Behind the door of an earthed indoor surge protector, this panel keeps fingers off the wiring unless a tool is used; 20,000 are made a year. With x from the middle, y back from the box's front and z up from its underside, it stands on the floor at z 1.2, hooks into 26.4 × 2 mm slots at x ±47.5, y 18.6, and meets an M4 standoff at x 0, y 19.2, z 205.5, while a block of three sockets, 97 × 69 mm with 3.6 × 1.5 mm lugs at each socket's corners, comes through at x 19.3, z 133.6. Plug-in modules reach forward to y -2, their labels to y -2.2, and are gripped by hand, the door stops at y -3, and a latch 24.5 mm wide at z 62 hooks out to x 78.3 behind y 2.8 with 54 N, all between box walls 172.6 mm apart. At y 0 to 1.2, strips close the box's front below z 23.5 and above z 217.5.

The panel must cover the wiring, stop the door and hold its latch. A hat section folded from one 1.21 mm steel blank does all of it, and takes its earth through the screw, whose toothed washer bites through the paint.

The face lies at y 18, so each module stands 20 mm ahead of it for the fingers. Walls run forward 21 mm from it to rails at y -3. The door stops on these, 0.8 mm clear of the modules' labels. The rails are 169 mm across and leave 1.8 mm to each box wall.

The right wall's inner face is at x 76, so the latch reaches 2.3 mm past it. Its slot is 32 mm long for a 24.5 mm latch, which allows for the door's position.

The window follows the sockets and their lugs with 0.5 mm of play, too little for a finger.

Walls and rails end at z 30, above the box's strip. Below them, a face only as wide as between the walls' bends would leave 11.5 mm to each box wall, or 12 mm when it sits 0.5 mm to one side in its slots. That does not surely stop a 12 mm test finger. So the face widens to x ±84.5 from z 1.2 to z 28 and leaves 1.8 mm, or 2.3 mm when it sits to one side. The 2 mm slits above these wings let the walls fold. The way up behind each rail, between the panel's wall and the box's, is 9.1 mm wide, at most 9.6 mm, and a 12 mm finger can't pass.

Two tabs, 25.4 mm wide, pass 4.3 mm below the floor and hold the lower edge. One screw holds the top, in a 5 mm hole that takes up tolerance. The wiring is reached only with a screwdriver.

The model, in FreeCAD:

```python
"""Dead front. x and z are the box's; y runs back from the front of the panel's face, 18 mm behind the box's front."""

import math

import FreeCAD as App
import Part
from FreeCAD import Vector

T, R = 1.21, 1.2  # 18 gauge steel, inner bend radius
BEND = T + R
RECESS = 21
WALL_X, RAIL_X, RAIL_Z, PANEL_TOP = 76, 84.5, 30, 215.5
WING_Z = 28  # up to here the face is as wide as the rails; the slit above lets the walls fold
TAB_X, TAB_W, TAB_L, PANEL_FOOT = 47.5, 25.4, 5.5, T  # it stands on the floor of the box
SCREW_Z, SCREW_HOLE, WINDOW_PLAY = 205.5, 5, 0.5
CATCH_Y, CATCH_Z = (-15.8, -8.8), (45, 77)  # slot in the right wall for the latch
PITCH, MID_X, MID_Z = 32.4, 19.3, 133.6
BAYS = (-PITCH, 0, PITCH)
PLAY = 0.2
RIM_H = 69
LUG_W = 3.6
LUG_H = 1.5
SIDES = (-1, 1)


def span(size, middle=0):
    return middle - size / 2, middle + size / 2


def rect(u, v, r=0):
    return [(u[0], v[0], r), (u[1], v[0], r), (u[1], v[1], r), (u[0], v[1], r)]


def bent(path, t=T, r=R):
    """Section of a strip that is bent along this middle line."""
    points = [Vector(*p) for p in path]
    ways = [(b - a).normalize() for a, b in zip(points, points[1:])]
    left, right = [], []
    for p, a, b in zip(points, ways[:1] + ways, ways + ways[-1:]):
        out = Vector(0, 0, 1).cross(a + b) * (t / 2 / (1 + a.dot(b)))
        radii = (0, 0) if a is b else (r, r + t) if a.cross(b).z > 0 else (r + t, r)
        left.append(((p + out).x, (p + out).y, radii[0]))
        right.append(((p - out).x, (p - out).y, radii[1]))
    return right + left[::-1]


def point(axis, at, u, v):
    """Point on a plane square to an axis. X: (y, z); Y: (x, z); Z: (x, y)."""
    return {"X": Vector(at, u, v), "Y": Vector(u, at, v), "Z": Vector(u, v, at)}[axis]


def pad(axis, reach, corners):
    """Draws corners (u, v, radius) and extrudes them from one level on the axis to another."""
    start, end = reach
    points = [point(axis, start, c[0], c[1]) for c in corners]
    arcs = []
    for i, (p, corner) in enumerate(zip(points, corners)):
        r = corner[2] if len(corner) > 2 else 0
        if not r:
            arcs.append((p, None, p))
            continue
        a = (points[i - 1] - p).normalize()
        b = (points[(i + 1) % len(points)] - p).normalize()
        half = a.getAngle(b) / 2
        reach_in = r / math.tan(half)
        middle = p + (a + b).normalize() * (r / math.sin(half) - r)
        arcs.append((p + a * reach_in, middle, p + b * reach_in))
    edges = []
    for (first, middle, last), following in zip(arcs, arcs[1:] + arcs[:1]):
        if middle is not None:
            edges.append(Part.Arc(first, middle, last).toShape())
        edges.append(Part.LineSegment(last, following[0]).toShape())
    way = point(axis, end, 0, 0) - point(axis, start, 0, 0)
    return Part.Face(Part.Wire(edges)).extrude(way)


PANEL_SIDE = [(WALL_X + T / 2, T / 2), (WALL_X + T / 2, T / 2 - RECESS), (RAIL_X, T / 2 - RECESS)]
PANEL_ACROSS = [(-x, y) for x, y in PANEL_SIDE[::-1]] + PANEL_SIDE
PANEL_UPWARD = [(T / 2, PANEL_FOOT), (T / 2, PANEL_TOP - T / 2), (-RECESS, PANEL_TOP - T / 2)]


def window():
    """Opening for the three bays, notched for their corner lugs."""
    edge, rim = RIM_H / 2 + WINDOW_PLAY, (PITCH - PLAY) / 2
    lug, tongue, end = edge + LUG_H, rim - LUG_W - WINDOW_PLAY, PITCH + rim + WINDOW_PLAY
    steps = ((-tongue, lug), (-tongue, edge), (tongue, edge), (tongue, lug))
    side = [(-end, lug), *[(bay + x, z) for bay in BAYS for x, z in steps], (end, lug)]
    return [(MID_X - s * x, MID_Z + s * z) for s in SIDES for x, z in side]


panel = pad("Z", (RAIL_Z, PANEL_TOP - BEND), bent(PANEL_ACROSS))
panel = panel.fuse(pad("X", span(2 * (WALL_X - R)), bent(PANEL_UPWARD))).removeSplitter()
wings = pad("Y", (0, T), rect(span(2 * RAIL_X), (PANEL_FOOT, WING_Z), 1))  # these keep fingers out of the lower corners
panel = panel.fuse(wings).removeSplitter()
for s in SIDES:
    tab = pad("Y", (0, T), rect(span(TAB_W, s * TAB_X), span(2 * TAB_L, PANEL_FOOT), 1))
    panel = panel.fuse(tab).removeSplitter()
panel = panel.cut(pad("Y", (0, T), window()))
panel = panel.cut(pad("X", (WALL_X, WALL_X + T), rect(CATCH_Y, CATCH_Z, T / 2)))
panel = panel.cut(Part.makeCylinder(SCREW_HOLE / 2, T, Vector(0, 0, SCREW_Z), Vector(0, 1, 0)))

result = panel.removeSplitter()
Part.show(result)
```
